- The wheel that a rubber track turns round at the front of a small dredging crawler.
- Datum: the axle, with the track's centre plane.
- Track: its inner face must lie 108 from the axle. Two rows of guide horns pass either side of the wheel, 24 apart at the root and 28 at the tips, 16 high. Pockets at 72 pitch break the running surface, leaving lands 28 long.
- Hub: 65.7 seat, and a flange 124 in diameter and 12 thick against one face, with six M10 threads on a 96 circle. The bolts are M10 x 30.
- A yoke crosses behind the wheel, 118 from the axle.
- Load: 4.5 kN in each run of the track, 9 kN together.
- Silt and grit pack in between wheel and track.
- Yearly need: 60.

Between horns 24 apart a plain disc is the natural wheel. At 20 thick it clears them by at least 2 mm each side, and by 4 at their tips. It also suits the bolts: an M10 x 30 passes 20 and takes 10 of the hub flange's 12 mm of thread.

The diameter is 216, as the track asks, and leaves 10 to the yoke. About five links lie round the wheel, so each land presses with 2 x 4500 x sin 18° = 2.8 kN on 28 x 16 mm of rim, or 6.2 MPa. Mild steel S235 would carry that easily, but it is only about 120 HB hard, and the grit that the track presses on the rim would grind it away. So the plate is 20 mm wear steel of 450 HB, which wears far more slowly, and a laser cuts the disc whole from that too.

Left square, as cut, the rim's edges would bite into the lands and the horns. Both are ground to a 2 mm chamfer. That leaves 16 mm of rim on the lands; the full 20 would press with 5 MPa instead of 6.2.

Six 30 mm holes on a 156 circle let mud through the disc. They begin just outside the hub's flange and leave a 15 mm rim, so they do not free what packs between wheel and track: that has to squeeze out sideways over the rim's edges. The bore is 66, an easy fit on the seat, and the six 11 mm bolt holes are drilled in a jig, with cobalt drills, as the plate is hard.

The model, in CadQuery:

```python
"""Idler."""

import cadquery as cq

CLEARANCE = {3: 3.4, 6: 6.6, 8: 9, 10: 11, 12: 13.5, 14: 15.5}
WHEEL_R = 108  # the rim, on which the track's inner face runs
DISC_T = 20  # wear steel, 450 HB
RIM_EDGE = 2  # chamfer, so that the rim doesn't bite into the track's lands and horns
HUB_D = 66
HUB_BOLT_R = 48
HUB_BOLTS = 6

idler = (
    cq.Workplane("XY")
    .circle(WHEEL_R)
    .extrude(DISC_T / 2, both=True)
    .faces("<Z or >Z")
    .edges()
    .chamfer(RIM_EDGE)
)
holes = (
    cq.Workplane("XY")
    .circle(HUB_D / 2)
    .polarArray(HUB_BOLT_R, 0, 360, HUB_BOLTS)
    .circle(CLEARANCE[10] / 2)
    .polarArray(78, 30, 360, HUB_BOLTS)
    .circle(15)
    .extrude(DISC_T, both=True)
)

result = idler.cut(holes)
```
